This piece links a scrubbing deck to its lifting gear. Zero is its flat underside, on the line of the link pins; forward is positive.

- Four links lie outside it. Their 12 mm pins are at heights 29 and 119, and their shims bear on faces 198 mm apart.
- A 31.8 mm cross bar sits 35 behind that line, at height 86. It must slide sideways and turn. The actuator pushes on its middle with up to 2,500 N through a 38 mm spring seat, so the middle stays open from above.
- Under the flat, two lugs are welded across the machine, 35.2 to 43.2 ahead of and behind zero. A tilting block between them uses the flat as its stop.
- Frame rails stand 240 apart.

It lives in spray. One per machine, 200 a year.

Two walls and a floor are needed, open at the top, so the carrier is a U bent from 6 mm S235 and painted. The laser cuts the outline. The pivots are reamed in line after bending, because the bends would otherwise put the two walls' holes out of line.

The U is 198 wide outside, as the links ask, and leaves 186 inside for the spring. It runs from 60 behind the pins to 52 ahead, which covers both lugs. The walls rise to 139, 20 above the upper pins, and their front corner is cut away.

At 2,500 N the floor is the weakest place: 1,250 N in each wall act 76 mm from the lugs' ends, which gives 95 N·m over 672 mm³, or 141 MPa. The push acts 35 mm behind the pins. The links hold that 87.5 N·m over their 90 mm spacing, with about 970 N a pair. The thinnest metal round the cross bar is 9 mm, at the rear edge.

The model, in build123d:

```python
"""Deck carrier."""

from build123d import *

PLATE_T = 6
BEND_R = 8
DECK_Y = 820
DECK_TOP = 161
GIMBAL_H = 42
GIMBAL_GAP = 3
CARRIER_Z = DECK_TOP + GIMBAL_H + 2 * GIMBAL_GAP
PIN_D = 12
BUSH_FLANGE = 2
SHIM = 1.5  # three shims on each side of a link; moved from one to the other, they take up 3 in the width of the welded and bent parts
DECK_LINK_X = 104 - SHIM
DECK_PIN_Z = (238, 328)
CARRIER_X = DECK_LINK_X - BUSH_FLANGE - SHIM
RAM_Y = 785
TRUNNION_Z = 295
TRUNNION_D = 32
RIGHT = (1, 0, 0)
AHEAD = (0, 1, 0)
SIDES = (-1, 1)
TOP = (Align.CENTER, Align.CENTER, Align.MAX)
CUT = Mode.SUBTRACT


def facing(point, way):
    """A place whose z axis points that way."""
    way = Vector(way).normalized()
    across = Vector(AHEAD) if abs(way.X) > 0.9 else Vector(RIGHT)
    return Plane(point, x_dir=across - way * across.dot(way), z_dir=way).location


def profile(points, radius=0):
    """A face through corner points; a third number in a point is that corner's own radius."""
    with BuildSketch() as face:
        Polygon(*[p[:2] for p in points], align=None)
        for p in points:
            if r := (p[2] if len(p) > 2 else radius):
                fillet(face.vertices().sort_by_distance((*p[:2], 0))[0], r)
    shape = face.face()
    return shape if shape.normal_at().Z > 0 else -shape


def folded(points, thickness, radius):
    """The section of a bent sheet whose outer face runs through the points, with the metal on its left."""
    path, near, far = [Vector(*p) for p in points], [], []
    for k, p in enumerate(path):
        a, b = (p - path[k - 1] if k else path[1] - p).normalized(), (path[k + 1] - p if k + 1 < len(path) else p - path[k - 1]).normalized()
        q, turn = p + Vector(-a.Y - b.Y, a.X + b.X) * (thickness / (1 + a.dot(b))), a.cross(b).Z
        radii = (0, 0) if abs(turn) < 1e-9 else (radius + thickness, radius) if turn > 0 else (radius, radius + thickness)
        near.append((p.X, p.Y, radii[0]))
        far.append((q.X, q.Y, radii[1]))
    return profile(near + far[::-1])


def bore(places, diameter, depth, above=0):
    """Drills a hole down the z axis of each place, in the part that is being built."""
    with Locations(*[at * Pos(0, 0, above) for at in places]):
        Cylinder(diameter / 2, depth + above, align=TOP, mode=CUT)


def outward(x, y, z):
    """A place on each side of the machine, facing out."""
    return [facing((side * x, y, z), (side, 0, 0)) for side in SIDES]


top = DECK_PIN_Z[1] + 20 - CARRIER_Z
with BuildPart() as carrier:
    with BuildSketch(Plane.XZ.offset(-52)):
        add(folded([(-CARRIER_X, top), (-CARRIER_X, 0), (CARRIER_X, 0), (CARRIER_X, top)], PLATE_T, BEND_R))
    extrude(amount=112)
    with BuildSketch(Plane.YZ):
        add(profile([(-60, 0), (52, 0), (52, 50, 10), (20, top, 14), (-60, top, 30)]))
    extrude(amount=CARRIER_X, both=True, mode=Mode.INTERSECT)
    bore([at for z in DECK_PIN_Z for at in outward(CARRIER_X, 0, z - CARRIER_Z)], PIN_D, PLATE_T)
    bore(outward(CARRIER_X, RAM_Y - DECK_Y, TRUNNION_Z - CARRIER_Z), TRUNNION_D, PLATE_T)

result = carrier.part
```
